We need the hollow spindle on which a robot's head turns 60° each way. Five cables, 3 to 4.5 mm thick, pass through it and twist as it turns.

Datum: lower end, on the axis; z up.
- Bearings: two, 30 mm bore, between z 4 and 25, held by a 1.5 mm snap ring from below.
- Gear: 34 mm bore, 17 long, z 30 to 47, slid on from below, with an M4 set screw at z 42, which comes from -y, square to a side of the yoke's hole pattern.
- A stop plate with a 36.4 mm bore lies on the gear.
- Neck cover: 2 mm thick, 46.4 mm bore, clamped between your part and the yoke.
- Yoke: flat, at z 68.24, with M4 clearance holes on a 25 mm square and a 22 mm hole.

Load: about 3 kg of head and neck, and 5 N m of drive torque. Quantity 120 a year.

Cables decide the bore, not strength. At 22 mm the five leads fill about an eighth of it and can twist freely. The drive's 5 N m enters at the gear and leaves at the yoke. At the 34 mm gear seat it gives only about 5,000 / 6,364 = 0.8 MPa, so 6061-T6 aluminium is enough.

The outside grows in steps from the bottom: 30 mm for the bearings, 34 mm for the gear, 36 mm above it. The first step stops the bearings and the second the gear, as they come on from below. The snap ring's groove closes the stack.

Near the top a 57 mm flange carries the neck cover. A 46 mm spigot centres the cover, and the yoke seats on it, metal on metal. A spigot only as high as the 2 mm cover does not surely clamp it: a cover printed 0.2 mm thin is loose by 0.2 mm. So the flange's top is at z 65.74 and the spigot is 2.5 mm high. In the 0.5 mm left under the cover lies a foam rubber ring, 46 mm inside, 57 mm outside and 1 mm thick, which presses the cover against the yoke. Under the thin cover it has 0.7 mm, and still presses. Four M4 threads, 9 mm deep, hold the yoke.

The part is round throughout, so I turn it, with bearing and gear seats in one chucking. Only the flat for the set screw is milled.

The part in CadQuery (millimetres):

```python
"""Neck sleeve."""

import cadquery as cq

PLATE = 4.76
PRINT_WALL = 2
EDGE = 0.5
SLIP = 0.02
SEAT = 0.01  # interference of a bearing's ring (k5 shaft, M7 bore)
PITCH = {2.5: 0.45, 3: 0.5, 4: 0.7, 5: 0.8, 6: 1, 8: 1.25}
SHAFT_CLIPS = {12: (11.5, 1, 2), 20: (19, 1.2, 2.8), 30: (29, 1.5, 2.3)}  # groove, thickness, breadth: DIN 471, and at 30 the lugless SW ring, which opens to 34.6
CLIP_PLAY = 0.1
RING_TOP = 1218
DECK_TOP = 253
UPRIGHT_L = 891
FRAME_TOP = DECK_TOP + UPRIGHT_L
NECK_Z = FRAME_TOP + PLATE
TOOTH_W = 7
SUPPORT_H = 26
PAN_BORE = [(37, 5), (42 - SEAT, 21)]
GEAR_Z = NECK_Z + SUPPORT_H + 5
GEAR_BORE = [(34, TOOTH_W + 10)]
LIMIT_Z = GEAR_Z + GEAR_BORE[0][1]
SLEEVE_Z, SLEEVE_BORE, SLEEVE_SCREWS, COLLAR_SEAT = NECK_Z + 1, 22, 25, 46
COLLAR_ROOM = 0.5  # under the neck cover, for a foam rubber ring 1 thick that presses it against the yoke
SLEEVE = [(30 + SEAT, SUPPORT_H - 1), (34 - SLIP, LIMIT_Z - NECK_Z - SUPPORT_H), (36, RING_TOP - 15 - LIMIT_Z), (57, 15 - PRINT_WALL - COLLAR_ROOM), (COLLAR_SEAT, PRINT_WALL + COLLAR_ROOM)]


def length_of(steps):
    return sum(length for _, length in steps)


def contour(steps, way=1, edge=EDGE):
    """Points (radius, z) of a stepped outside (1) or bore (-1), with a lead-in on every edge that stands out."""
    points, z = [], 0
    for k, (d, length) in enumerate(steps):
        rise = [way * (d - steps[i][0]) / 2 if 0 <= i < len(steps) else 9 for i in (k - 1, k + 1)]
        first, last = (min(edge, 0.3 * r) if r > 0 else 0 for r in rise)
        if first:
            points.append((d / 2 - way * first, z))
        points += [(d / 2, z + first), (d / 2, z + length - last)]
        if last:
            points.append((d / 2 - way * last, z + length))
        z += length
    return points


def revolved(points):
    """A section of points (radius, z), revolved about z."""
    return cq.Workplane("XZ").polyline(points).close().revolve(360, (0, 0, 0), (0, 1, 0))


def tapped(d, depth):
    """A blind hole down from z = 0, with the drill's point."""
    drill, drill_depth = d - PITCH[d], depth + 3 * PITCH[d]
    return revolved([
        (0, 0),
        (d / 2, 0),
        (d / 2, -depth),
        (drill / 2, -depth),
        (drill / 2, -drill_depth),
        (0, -drill_depth - 0.3 * drill),
    ])


def clip_groove(d, z, way):
    """The groove for a circlip that bears at z and lies toward way."""
    groove, t, _ = SHAFT_CLIPS[d]
    width = t + CLIP_PLAY
    return (
        cq.Workplane("XY", origin=(0, 0, min(z, z + way * width)))
        .circle((d + SEAT) / 2)
        .circle(groove / 2)
        .extrude(width)
    )


def flat(d, z0, z1):
    """What is milled off a shaft for a set screw: 1 mm, on -y."""
    return (
        cq.Workplane("XY", origin=(0, 0, z0))
        .moveTo(-d, -d)
        .lineTo(d, -d)
        .lineTo(d, 1 - d / 2)
        .lineTo(-d, 1 - d / 2)
        .close()
        .extrude(z1 - z0)
    )


GEAR_GRUB = TOOTH_W + 5
SLEEVE_FLAT = [GEAR_Z + GEAR_GRUB - SLEEVE_Z + s * 3.5 for s in (-1, 1)]

top = length_of(SLEEVE)
screw_hole = tapped(4, 9).val()
screw_holes = (
    cq.Workplane("XY", origin=(0, 0, top))
    .rarray(SLEEVE_SCREWS, SLEEVE_SCREWS, 2, 2)
    .eachpoint(lambda loc: screw_hole.moved(loc), useLocalCoordinates=True)
)

sleeve = (
    revolved(contour(SLEEVE) + contour([(SLEEVE_BORE, top)], -1)[::-1])
    .cut(clip_groove(30, NECK_Z + PAN_BORE[0][1] - SLEEVE_Z, -1))
    .cut(flat(34, *SLEEVE_FLAT))
    .cut(screw_holes)
)

result = sleeve
```
